Each side frame of a die casting cell's base needs an outer wall that closes the 1,300 mm bay between its posts and carries fittings; the rails behind it lie 8 mm inside the posts' outer faces, the lower one starts 445 mm below the cap plate, and the space behind can't be reached afterwards. Measured back from the front post and down from the cap, the left wall holds a junction box (M8 at 41 and 261 by 142 and 302 mm) and a water manifold (M6 at 1,095 and 1,275 by 255 mm), and passes four stacked 16 mm oil pipes at 30 mm pitch, centred at 430 by 345 mm, whose plate takes M6 screws 80 mm above and below. The right wall holds an air unit (M8 at 41 by 142 and 302 mm) and passes two thin tubes at 430 by 300 mm; 40 walls a year are needed.

Both walls can be one part. All holes go right through, so the right side takes the same plate with its other face outward and leaves some holes empty.

It is laser-cut from 8 mm S235, then tapped, welded in and painted with the base. At 8 mm it lies flush with the posts, and an M8 screw gets a full diameter of thread. That matters because no nut can be held behind the wall.

The plate is 1,300 x 450 mm. It starts under the cap and laps 5 mm over the lower rail, which closes the bay without a second strip.

Four pipes at 30 mm pitch take up 3 x 30 + 16 = 106 mm by 16 mm. The window is 130 x 32 mm, so they have 12 mm at the ends and 8 mm at the sides. The right side's two tubes go through the same window.

CAD program (CadQuery, mm):

```python
"""Outer skin.

x runs back from the middle of the bay and y up from the cap's underside, so the plate lies below y = 0.
Constants ending in _Y and _Z are places on the machine: Y - 75 is the distance back from the front post,
and 665 - Z the distance down from the cap.
"""

import cadquery as cq

BASE_FRONT = -25
BASE_LENGTH = 1500
BASE_TOP = 685
BASE_POST = 100
BASE_CAP = 20
BASE_MID = BASE_FRONT + BASE_LENGTH / 2
BASE_BAY = BASE_LENGTH - 2 * BASE_POST
OUTER_WALL = 8
OUTER_SKIN = 450
JUNCTION_Y, JUNCTION_Z, JUNCTION_SCREWS = 226, 443, (110, 80)
PIPE_Y, PIPE_Z, PIPE_SCREWS = 505, 320, 80  # the oil pipes cross the left side frame here
WATER_Y, WATER_Z, WATER_SCREWS = 1260, 410, 90

junction = (JUNCTION_Y - BASE_MID, JUNCTION_Z - BASE_TOP + BASE_CAP, 0)
pipe = (PIPE_Y - BASE_MID, PIPE_Z - BASE_TOP + BASE_CAP, 0)
water = (WATER_Y - BASE_MID, WATER_Z - BASE_TOP + BASE_CAP, 0)

pipe_window = cq.Workplane("XY").box(32, 130, 2 * OUTER_WALL).edges("|Z").fillet(10).translate(pipe)

result = (
    cq.Workplane("XY")
    .box(BASE_BAY, OUTER_SKIN, OUTER_WALL)
    .translate((0, -OUTER_SKIN / 2, 0))
    .faces(">Z").workplane(origin=junction)
    .rarray(2 * JUNCTION_SCREWS[0], 2 * JUNCTION_SCREWS[1], 2, 2)
    .hole(8)
    .cut(pipe_window)
    .faces(">Z").workplane(origin=pipe)
    .pushPoints([(0, -PIPE_SCREWS), (0, PIPE_SCREWS)])
    .hole(6)
    .faces(">Z").workplane(origin=water)
    .pushPoints([(-WATER_SCREWS, 0), (WATER_SCREWS, 0)])
    .hole(6)
)
```
